Between a mower's cutter motor and its plastic blade disc sits one coupling piece. It must run true at 3,000 rpm and let the disc come off with one nut. Distances are in mm down from the shoulder of the motor's shaft.

- Shaft: Ø10 above the shoulder; below it Ø8 with a flat 3 from the axis, to 16; then M6
- Disc: web from 14 to 17, hexagon hole 12.15 across flats
- Washer 15.5 x 7 x 2.5, spring washer and M6 nut below the disc
- Fixed collar round the shaft from 1 to 8.5, bore Ø15.2 at its narrowest; clippings shouldn't pass it
- Torque 0.2 N m peak, with jolts when blades strike or the motor brakes
- 20,000 a year

Jolts would soon round a plastic bore on a small flat, so this piece is metal and spreads the torque to the disc through a larger hexagon. Die-cast aluminium gives flange, neck and hexagon in one shot; the bore is then drilled and broached to 8.04 mm with its flat, so that it runs true.

The piece is 16.9 mm long. It starts at the shaft's shoulder and ends 0.9 mm beyond the 8 mm section, so the nut clamps metal against the shoulder and can't bottom on the shaft's step.

The hexagon is 11.9 mm across flats at its tip and ends 0.1 mm inside the disc's web. The washer first draws the disc tight and then seats on metal, so the plastic can't creep loose.

A flange of 30 mm keeps the disc square. Above it the neck, about 14 mm thick, runs in the fixed collar with 0.9 mm all round, a gap that clippings don't easily pass.

The part in CadQuery (millimetres):

```python
"""Disc adapter. Sits on the flat of the motor's shaft, against its shoulder. The washer draws the disc tight, and then seats on the hexagon.
The origin lies on the shaft's axis, 25 below the shoulder, and z points up: a depth in the brief is 25 - z."""

import math
import cadquery as cq

WALL, THIN = 3, 2.5
DISC_HUB = 8
ADAPTER_AF = 12
ADAPTER_TOP = 25
SPINDLE_D = 8
SPINDLE_FLAT = 3


def hexagon(af, r):
    return cq.Sketch().regularPolygon(af / math.sqrt(3), 6, angle=30).vertices().fillet(r)


def d_shaft(d, flat, z0, z1):
    half = math.sqrt((d / 2) ** 2 - flat**2)
    return (
        cq.Workplane("XY", origin=(0, 0, z0))
        .moveTo(flat, half)
        .threePointArc((-d / 2, 0), (flat, -half))
        .close()
        .extrude(z1 - z0)
    )


seat = DISC_HUB + WALL
tip = DISC_HUB + 0.1

disc = (
    cq.Workplane("XZ")
    .polyline([(0, seat), (15, seat), (14.9, seat + THIN), (8, seat + THIN), (7, seat + THIN + 1), (6.7, ADAPTER_TOP), (0, ADAPTER_TOP)])
    .close()
    .revolve(360, (0, 0, 0), (0, 1, 0))
)
drive = (
    cq.Workplane("XY", origin=(0, 0, tip))
    .placeSketch(hexagon(ADAPTER_AF - 0.1, 0.5))
    .extrude(seat - tip, taper=-1)
)

result = disc.union(drive).cut(d_shaft(SPINDLE_D + 0.04, SPINDLE_FLAT + 0.02, DISC_HUB, ADAPTER_TOP))
```
